Four AA cells lie side by side in a handset's tray, and this part joins two neighbours in series at one end. Current is only 30 mA, but contact must hold while the handset is shaken or dropped.

Measure from the tray's floor, at the foot of its end wall. The cells are 15.2 mm apart, with their axes 7.15 mm above the floor. The end wall stands 2.85 mm from the cell ends. One cell shows its flat end and the other its pole, 5.1 mm across. The wall is 14.4 mm high, and cells drop in from above.

At the foot of the wall two plastic cheeks stand 3 mm up from the floor, with grooves 0.4 mm wide whose bottoms are 27.3 mm apart. The part goes in there by hand and must stay when the cells are changed. 300,000 a year.

It has to be spring and conductor at once, so I stamp it from 0.2 mm phosphor bronze, nickel plated. The strip is CuSn8 in spring temper, which yields above 600 MPa.

The plate is 27.2 mm wide and 14.4 mm high, which backs both cells and fills the wall. A barb at the foot of each edge stands out 0.3 mm and bites into the groove, so no screw or glue is needed.

A leaf 4 mm wide is cut free for each cell, in a window 7.2 mm wide. It stands out at 20° with a cell in place, and further when free, which gives the contact pressure. The model shows it with the cell in place, and a leaf bent to that shape would not press at all, so the tool bends it to 29°. The cell then pushes the tip back 1.1 mm. The leaf alone gives 2.1 N/mm, but the band over it is only 1.3 mm high and the plate's top can lean off the wall, so I reckon with 0.9 N/mm, or 1 N. With one at each end, the leaves alone keep contact with a 23 g cell 50.3 mm long up to about 9 g of shaking. It is rooted near the top, so a cell coming down meets the bend first and pushes the leaf back gradually. With the root at the bottom, the cell would catch the free end.

The tip ends about 5.2 mm above the floor. The pole's lower edge is at 4.6 mm, so the same leaf touches either end of a cell and both leaves can be alike.

The leaf alone can't stand a fall on the handset's end. From 1 m a cell brings 0.23 J, and the leaf takes up less than 0.01 J before the pole has pressed it flat. That is 3.8 mm from its free shape: 3.4 N on a lever of 7.35 mm, or 940 MPa at the root, so the leaf stays bent and contact is lost. I therefore ask the tray's designer for a stop on the floor under each leaf, 6 mm wide, 4 mm high and 0.4 mm clear of the wall for the plate. Its face stands 2.5 mm from the wall at a flat end, and 3.7 mm at a pole, where it meets the cell's shoulder 1.2 mm behind the tip. The cell then moves 0.35 mm at most, and the leaf's tip stays 1 mm above the stop. The struck leaf sees 1.3 N, which is 360 MPa at its root and about 550 MPa in the twisted band, and the leaf at the other end still follows. The shortest AA cells, 49.5 mm, can part from it for a moment, so I ask the board's designer for 100 µF across the handset's supply, which carries 30 mA for 5 ms at a loss of 1.5 V. Until the tray has its stops, a fall on the handset's end is not met.

Those shortest cells set the leaf's width and angle. Each of their ends is 0.4 mm further from the wall, so a stiffer leaf, 6 mm wide and bent to 25°, would press with only 0.3 N, and they would part at under 3 g, for longer than the capacitor lasts. The leaf of 4 mm can be bent further, and presses them with 0.65 N, which keeps contact up to about 6 g. The outer cells have an end contact at their other end, and I ask its designer for the same leaf, and the tray's designer for the same stop under it. Without that stop an outer cell could move over 2 mm that way in a fall, and the leaf here follows it for only 1.1 mm.

The model, in build123d:

```python
"""Bridge contact, drawn with the cells in place; when free, its leaves stand out at 29 degrees.

x runs along the end wall, y up from the tray's floor, z from the wall toward the cells.
"""

from math import cos, radians, sin
from build123d import *

def polar(r, angle, about=(0, 0)):
    return about[0] + r * cos(radians(angle)), about[1] + r * sin(radians(angle))


AA_L = 50.3
AA_PITCH = 15.2
AA_ROOM = 56
TRAY_FLOOR = 5
TRAY_RIM = -9.4
CONTACT_T, CONTACT_H, CONTACT_SIDE, LEAF_W, LEAF_ROOT, LEAF_ANGLE, LEAF_R, LEAF_CUT = 0.2, TRAY_FLOOR - TRAY_RIM, 6, 4, 12.6, 20, 0.4, 0.6
LEAF_WINDOW = 7.2  # wide enough for the band over it to twist, which softens the leaf
TAG_W = 2.4
TAG_L = 3.5
CONTACT_BARB = [(0, 0.8), (0.3, 2), (0, 2)]  # out from the edge, up from the foot


def contact_half(leaves):
    return CONTACT_SIDE + (leaves - 1) * AA_PITCH / 2


LEAF_RISE = (AA_ROOM - AA_L) / 2
LEAF_L = (LEAF_RISE - LEAF_R - CONTACT_T + LEAF_R * cos(radians(LEAF_ANGLE))) / sin(radians(LEAF_ANGLE))  # straight part
LEAF_ARC = radians(LEAF_ANGLE) * (LEAF_R + 0.43 * CONTACT_T)
LEAF_END = LEAF_ROOT - LEAF_ARC - LEAF_L  # where the leaf ends in the flat


def leaf_xs(leaves):
    return [(k - (leaves - 1) / 2) * AA_PITCH for k in range(leaves)]


leaves = 2

centre = (LEAF_ROOT, CONTACT_T + LEAF_R)
along = polar(LEAF_L, 180 - LEAF_ANGLE)
inner, outer = ([polar(r, -90 - a, centre) for a in (0, LEAF_ANGLE / 2, LEAF_ANGLE)] for r in (LEAF_R, LEAF_R + CONTACT_T))
tips = [(p[0] + along[0], p[1] + along[1]) for p in (inner[-1], outer[-1])]
with BuildPart() as plate:
    with BuildSketch() as flat:
        Rectangle(2 * contact_half(leaves), CONTACT_H, align=(Align.CENTER, Align.MIN))
        fillet(flat.vertices(), 0.5)
        for side in (-1, 1):
            Polygon(*[(side * (contact_half(leaves) + out), up) for out, up in CONTACT_BARB[::side]], align=None)
        if leaves == 1:
            RectangleRounded(TAG_W, 2 * TAG_L, 0.5)
            with Locations((0, 1.1 - TAG_L)):
                Circle(0.5, mode=Mode.SUBTRACT)
        with Locations(*[(x, LEAF_END - LEAF_CUT) for x in leaf_xs(leaves)]):
            Rectangle(LEAF_WINDOW, LEAF_ROOT + LEAF_CUT - LEAF_END + 0.5, align=(Align.CENTER, Align.MIN), mode=Mode.SUBTRACT)
        with Locations(*[(x, LEAF_ROOT) for x in leaf_xs(leaves)]):
            Rectangle(LEAF_W, 1, align=(Align.CENTER, Align.MIN))
    extrude(amount=CONTACT_T)
    for x in leaf_xs(leaves):
        with BuildSketch(Plane.YZ.offset(x)):
            with BuildLine():
                ThreePointArc(*inner)
                Polyline(inner[-1], *tips, outer[-1])
                ThreePointArc(*outer)
                Line(outer[0], inner[0])
            make_face()
        extrude(amount=LEAF_W / 2, both=True)

result = plate.part
```
